Please design the rear half of the skin of an arcade table's cabinet; 100 a year. x runs from the centreline, y from the seam with the front half, z from the floor.

- Outside: x ±370, end at y 565, z 55 to 615. A floor panel sits inside at z 70.
- Upper body rests at z 615 along the sides only, and is open above the end's top edge: M6 at x ±353, y 210 and 420.
- A 676 wide pitch board drops in from above. At x −370 a ball lift needs the top edge clear to y 45.
- End cover screws up from below at z 615: M3 at x −200, 0, 200, y 578.
- End door 608 × 404, centred x −7, z 335.
- Side x +370: coin frame behind, 240 × 400 clear about y 0, z 325; M4 studs at y 136, z 160, 310, 505.
- Side x −370: post bolt M8 at y 60, cable way 30 at y 0, both z 322. Warm air leaves here.

It carries half of 100 kg plus a leaning player's 500 N.

The half is one U of 1.5 mm DC01, laser-cut, with its flanges folded and its two 35 mm corners rolled. At 100 a year no press tool is justified, and a U leaves both seam edges open for welding.

The top edge becomes the seat. Along the sides, flanges turn in 30 mm, to x ±340, which leaves 2 mm beside the pitch board. The one at x −370 starts late to clear the lift. At the end the flange turns outward 24 mm instead, at z 615 to 616.5, so the cover can be screwed up against it. Holes of 8.7 and 4.2 mm take M6 and M3 clinch nuts, since sheet this thin holds no useful thread.

The door opening is 612 × 407.2 mm, leaving 2 mm at the sides and 1.6 mm above and below. Twenty-four slots of 70 × 3 mm let the air out. Long cut edges are broken by 0.2 mm for hands; the seam edges stay square for the weld.

The part in build123d (millimetres):

```python
"""Cabinet back."""

import math
from build123d import *

T = 1.5  # steel sheet of cabinet, band and lid
CORNER_R = 35
EDGE_BREAK = 0.2  # on the cut edges of the large panels that a hand meets; small pieces are tumbled
CAB_W, CAB_L, CAB_FOOT, CAB_TOP = 740, 1130, 55, 615
LEDGE_X, END_LEDGE = 340, 24  # inner edge of the flanges that cabinet and band meet on; those at the ends turn outward for the console covers
BAND_BOLT_X, BAND_BOLT_YS = 353, (210, 420)
VENT, VENT_YS, VENT_ZS = (70, 3), (155, 280, 405), range(225, 401, 25)
INLET_Y = -345
INLET_Z = 150
INLET_D = 50
DOOR_W, DOOR_H, DOOR_X, DOOR_Z = 608, 404, 7, 335  # at both ends the door reaches a little further on the side of its lock
COIN_W, COIN_H, COIN_Z = 240, 400, 325  # the coin frame, where the wall leaves it free
FRAME_STUD_U = 136
FRAME_STUD_VS = (-165, -15, 180)
DOOR_GAP = 2
DOOR_LIFT = 1.6
LEDGE_SCREWS = [(x, -578) for x in (-200, 0, 200)]
ARM_ZS = (322, 678)
PLATE_BOLTS = 120
WAY_D = 30
CUT = Mode.SUBTRACT


def chain(corners, closed=False):
    """Lines and arcs through corners (u, v) or (u, v, radius)."""
    points, stops, count = [Vector(c[0], c[1]) for c in corners], [], len(corners)
    for k, (corner, p) in enumerate(zip(corners, points)):
        if len(corner) < 3 or not corner[2] or not closed and k in (0, count - 1):
            stops.append((p, None, p))
            continue
        a, b = (points[k - 1] - p).normalized(), (points[(k + 1) % count] - p).normalized()
        half, r = math.radians(a.get_angle(b)) / 2, corner[2]
        stops.append((p + a * (r / math.tan(half)), p + (a + b).normalized() * (r / math.sin(half) - r), p + b * (r / math.tan(half))))
    edges = []
    for k, (start, middle, end) in enumerate(stops):
        if middle is not None:
            edges.append(Edge.make_three_point_arc(start, middle, end))
        if (closed or k < count - 1) and (stops[(k + 1) % count][0] - end).length > 1e-6:
            edges.append(Edge.make_line(end, stops[(k + 1) % count][0]))
    return edges


def outline(plane, corners):
    """A closed sketch through the corners."""
    return plane * Face(Wire(chain(corners, True)))


def turn(a, b, c):
    """1 where the way a, b, c turns left, -1 where it turns right."""
    return math.copysign(1, (b[0] - a[0]) * (c[1] - b[1]) - (b[1] - a[1]) * (c[0] - b[0]))


def bent(plane, corners, t):
    """Section of bent sheet. The corners trace one face and the metal lies to its left; inside radius t unless a corner gives that face's own."""
    points = [Vector(c[0], c[1]) for c in corners]
    lefts = [Vector(a.Y - b.Y, b.X - a.X).normalized() for a, b in zip(points, points[1:])]
    near, far = [corners[0]], [tuple(points[0] + lefts[0] * t)[:2]]
    for k in range(1, len(corners) - 1):
        way = turn(*corners[k - 1:k + 2])
        r = corners[k][2] if len(corners[k]) > 2 else 2 * t if way > 0 else t
        q = points[k] + (lefts[k - 1] + lefts[k]) * (t / (1 + lefts[k - 1].dot(lefts[k])))
        near.append((*corners[k][:2], r))
        far.append((q.X, q.Y, r - way * t))
    return outline(plane, [*near, corners[-1], tuple(points[-1] + lefts[-1] * t)[:2], *far[::-1]])


def circles(plane, d, spots=((0, 0),)):
    with BuildSketch(plane) as sketch:
        with Locations(*spots):
            Circle(d / 2)
    return sketch.sketch


def panes(plane, w, h, r=0, spots=((0, 0),)):
    with BuildSketch(plane) as sketch:
        with Locations(*spots):
            RectangleRounded(w, h, r) if r else Rectangle(w, h)
    return sketch.sketch


def pierce(sketch, reach=8):
    extrude(sketch, amount=reach, both=True, mode=CUT)


def holes(plane, d, spots=((0, 0),), reach=8):
    pierce(circles(plane, d, spots), reach)


def flange(edge, into, toward, length, reach, t=T):
    """Folds a flange from part of a sheet's edge, with a relief at each end. edge: middle of the outer corner; into: the way into the sheet."""
    section = Plane(edge, x_dir=into, z_dir=Vector(into).cross(Vector(toward)))
    extrude(outline(section, [(-1, -1), (3 * t, -1), (3 * t, t + 1), (-1, t + 1)]), amount=length / 2 + t, both=True, mode=CUT)
    extrude(bent(section, [(0, reach), (0, 0), (4 * t, 0)], t), amount=length / 2, both=True)


def break_edges(faces, size, where=lambda edge: True):
    """Breaks the long square edges of a sheet's outline, cut-outs and large holes. Size 0 leaves the sheet as the laser cuts it."""
    if size:
        normals = {}
        for face in faces:
            for edge in face.edges().filter_by(lambda e: e.length > (100 if e.is_closed else 10) and where(e)):
                normals.setdefault(edge, []).append(face.normal_at(edge @ 0.5))
        chamfer([edge for edge, (a, b) in normals.items() if abs(a.dot(b)) < 0.5], size)


def off_seam(edge):
    """The butt seams of the halves, at y = 0, stay square for welding."""
    return abs(edge.center().Y) > 1


def level(z):
    return Plane.XY.offset(z)


def across(x):
    """Sketch plane at x, with y and z as its axes."""
    return Plane.YZ.offset(x)


def along(y):
    """Sketch plane at y, with x and z as its axes."""
    return Plane.XZ.offset(-y)


FRAME_STUDS = [(s * FRAME_STUD_U, v) for v in FRAME_STUD_VS for s in (-1, 1)]
BAND_BOLTS = [(i * BAND_BOLT_X, j * y) for i in (-1, 1) for j in (-1, 1) for y in BAND_BOLT_YS]


def u_wall(w, l, z0, z1, t=T):
    """Half of a wall that runs round the table, from the middle of one side to the middle of the other."""
    extrude(bent(level(z0), [(-w / 2, 0), (-w / 2, -l / 2, CORNER_R), (w / 2, -l / 2, CORNER_R), (w / 2, 0)], t), amount=z1 - z0, dir=(0, 0, 1))


def post_holes(x, z):
    holes(across(x), 9, [(-PLATE_BOLTS / 2, z)])
    holes(across(x), WAY_D, [(0, z)])


edge = EDGE_BREAK
inlet = False
edge = edge

straight, lift_gap = CAB_L / 2 - CORNER_R - 4, 45
with BuildPart() as half:
    u_wall(CAB_W, CAB_L, CAB_FOOT, CAB_TOP)
    flange((CAB_W / 2, -straight / 2, CAB_TOP), (0, 0, -1), (-1, 0, 0), straight, CAB_W / 2 - LEDGE_X)
    flange((-CAB_W / 2, -(straight + lift_gap) / 2, CAB_TOP), (0, 0, -1), (1, 0, 0), straight - lift_gap, CAB_W / 2 - LEDGE_X)
    flange((0, T - CAB_L / 2, CAB_TOP + T), (0, 0, -1), (0, -1, 0), CAB_W - 2 * CORNER_R - 8, END_LEDGE)
    pierce(panes(along(-CAB_L / 2), DOOR_W + 2 * DOOR_GAP, DOOR_H + 2 * DOOR_LIFT, 1, [(DOOR_X if inlet else -DOOR_X, DOOR_Z)]))
    pierce(panes(across(CAB_W / 2), COIN_W, COIN_H, 4, [(0, COIN_Z)]))
    holes(across(CAB_W / 2), 4, [(u, COIN_Z + v) for u, v in FRAME_STUDS])
    pierce(panes(across(-CAB_W / 2), *VENT, 1, [(-y, z) for y in VENT_YS for z in VENT_ZS]))
    holes(level(CAB_TOP), 4.2, LEDGE_SCREWS, 3)  # M3 clinch nuts
    holes(level(CAB_TOP), 8.7, BAND_BOLTS, 3)  # M6 clinch nuts
    post_holes(-CAB_W / 2, ARM_ZS[0])
    if inlet:
        holes(across(-CAB_W / 2), INLET_D, [(INLET_Y, INLET_Z)])
    else:
        mirror(about=Plane.XZ, mode=Mode.REPLACE)
    break_edges(half.faces(), edge, off_seam)

result = half.part
```
